A lens and camera, 12 N together, must stand upright on a foot with the optical axis horizontal to it. The lens is already screwed to a ring with a 104 mm flange, a spigot 75.95 mm across and 5 mm long, and three M4 threads on a 46 mm radius. From the optical axis as datum, the floor of the foot's groove lies 56 mm below; the groove is 10.15 mm wide and 2 mm deep, and two M5 screws come up through it 50 mm to each side. The setter has to turn the lens through at least a right angle to square the image, then lock it without losing the centre. Nothing limits the room above. The cell is built twice a year, with one of these in each.

Turning about a fixed centre calls for a bore on the spigot and curved slots for the screws. The plate is milled from 12 mm 6061-T6 and faced to 10 mm, which fits the foot's groove with 0.15 mm of play. Rolled 10 mm plate can come thicker than the groove is wide.

The bore is 76 mm, 0.05 over the spigot, with a 0.5 mm lead-in. Three arc slots, 4.5 mm wide on the 46 mm radius, each let a screw travel 100 degrees. That covers the right angle and leaves 20 degrees between slot centres, about 11 mm of metal. Between bore and slots there is 5.75 mm.

The plate is 140 mm wide and runs from 56 mm below the axis to 78 above. Two M5 threads, 18 mm deep, enter its lower edge 100 mm apart. Out there they clear the arc slots by over 12 mm.

The bore is finished in the same set-up as the slots. The plate then stands on edge in the mill's vice, where the edge threads are drilled and tapped; two plates a year don't pay for a jig.

The model, in OpenSCAD:

```openscad
// Side plate. The arc slots let the lens turn until the image stands square.

$fn = 192;

P = 40;
HALF = P / 2;
CLEAR = 4.5;  // M4 clearance
BEAM_W = -82;
PLATE_T = 10;
GROOVE = 2;
FOOT_T = 8;
SIDE_PLATE_W = 140;
SIDE_PLATE_TOP = 78;
SIDE_PLATE_SCREWS = 100;
SPIGOT_D = 76;
ARC_R = 46;
ARC_FROM = 82;
ARC_SPAN = 100;

EDGE_THREAD = 18;  // depth of the M5 threads in a plate's edge
LEAD_IN = 0.5;
SIDE_PLATE_FOOT = BEAM_W + HALF + FOOT_T - GROOVE;
CORNER_R = 1.5;
eps = 0.01;

function arc(r, from, to, steps) =
    [for (i = [0:steps]) let (a = from + (to - from) * i / steps) r * [cos(a), sin(a)]];

// The round end of a slot, without the two points where it meets the sides.
function slot_end(r, at, from, steps = 48) =
    [for (i = [1:steps - 1]) let (a = from + 180 * i / steps)
        ARC_R * [cos(at), sin(at)] + r * [cos(a), sin(a)]];

module rounded_rectangle(w, h, r) {
    offset(r = r)
        square([w - 2 * r, h - 2 * r], center = true);
}

module arc_slot(from, to, width) {
    r = width / 2;
    polygon(concat(
        arc(ARC_R + r, from, to, 80),
        slot_end(r, to, to),
        arc(ARC_R - r, to, from, 80),
        slot_end(r, from, from + 180)
    ));
}

// Chamfers a bore on the z axis, where it leaves the plane z = 0.
module lead_in(bore) {
    translate([0, 0, -eps])
        cylinder(h = LEAD_IN + 2 * eps, r1 = bore / 2 + LEAD_IN + eps, r2 = bore / 2 - eps);
}

difference() {
    linear_extrude(PLATE_T)
        difference() {
            translate([0, (SIDE_PLATE_TOP + SIDE_PLATE_FOOT) / 2])
                rounded_rectangle(SIDE_PLATE_W, SIDE_PLATE_TOP - SIDE_PLATE_FOOT, CORNER_R);
            circle(d = SPIGOT_D);
            for (k = [0:2])
                arc_slot(ARC_FROM + 120 * k, ARC_FROM + 120 * k + ARC_SPAN, CLEAR);
        }
    lead_in(SPIGOT_D);
    for (s = [-1, 1])
        translate([s * SIDE_PLATE_SCREWS / 2, SIDE_PLATE_FOOT - eps, PLATE_T / 2])
            rotate([-90, 0, 0])
                cylinder(h = EDGE_THREAD + eps, r = 2.5);
}
```
